Behind a motor's rear bearing sits an encoder, which this cover must shield from the cooling air and its mist.

Datum: the iron bracket's rim face, on the shaft axis, rearward positive.

- The rim face lies in a recess 137 mm across, with four M4 threads on a 127 mm circle at 45°.
- Inside the screws, a sponge ring from 112 to 118.6 mm across and 2 mm thick lies in a step 1.4 mm deep. The cover must press it flush with the rim.
- The shaft's screw heads turn at up to 12,000 rpm and reach 14 mm.
- A fixed sensor reaches 6 mm, out to 46.6 mm from the axis.
- The fan's hub begins at 43.5 mm, and air must flow freely round the cover.
- It comes off for service.
- 2,000 a year.

A seamless cup seals best, so the cover is drawn from 1 mm DC01, trimmed, pierced and zinc plated. Steel of that thickness is stiff enough, as the only steady load is the sponge.

The cup is 104 mm across and 19 mm high. Inside, this leaves 4 mm over the turning screw heads and 4.4 mm beside the sensor, and outside 24.5 mm to the fan's hub. A shallow cup with 3 mm inner bend radii draws easily and lets the air pass round it.

The flange is 136 mm across and drops into the 137 mm recess. Its underside is flat from 110 mm outward, so the whole sponge ring, which starts at 112 mm, is pressed evenly. The flange then meets the metal rim, which fixes the squeeze at 30% however hard the four screws are tightened. Their holes are 4.5 mm.

CAD program (CadQuery, mm):

```python
"""Encoder cover."""

import math
import cadquery as cq

CLEAR = {3: 3.4, 4: 4.5, 5: 5.5, 6: 6.6}
RIM_PCD, ENCODER_COVER_D, ENCODER_COVER_FLANGE, ENCODER_COVER_H, ENCODER_COVER_T, ENCODER_COVER_R = 127, 104, 136, 19, 1, 3


def polar(r, angle):
    return r * math.cos(math.radians(angle)), r * math.sin(math.radians(angle))


def corners(pcd):
    return [polar(pcd / 2, a) for a in (45, 135, 225, 315)]


def cup(d, height, t, r, flange):
    """The half section of a drawn cup that stands on its flange; d is its outside, r the inner radius of both bends."""
    outside, inside = d / 2, d / 2 - t
    return (
        cq.Workplane("XZ")
        .moveTo(0, height)
        .lineTo(outside - r - t, height)
        .tangentArcPoint((outside, height - r - t), relative=False)
        .lineTo(outside, t + r)
        .tangentArcPoint((outside + r, t), relative=False)
        .lineTo(flange / 2, t)
        .lineTo(flange / 2, 0)
        .lineTo(inside + r + t, 0)
        .tangentArcPoint((inside, r + t), relative=False)
        .lineTo(inside, height - t - r)
        .tangentArcPoint((inside - r, height - t), relative=False)
        .lineTo(0, height - t)
        .close()
    )


cover = (
    cup(ENCODER_COVER_D, ENCODER_COVER_H, ENCODER_COVER_T, ENCODER_COVER_R, ENCODER_COVER_FLANGE)
    .revolve(360, (0, 0, 0), (0, 1, 0))
    .copyWorkplane(cq.Workplane("XY", origin=(0, 0, ENCODER_COVER_T)))
    .pushPoints(corners(RIM_PCD))
    .hole(CLEAR[4])
)

result = cover
```
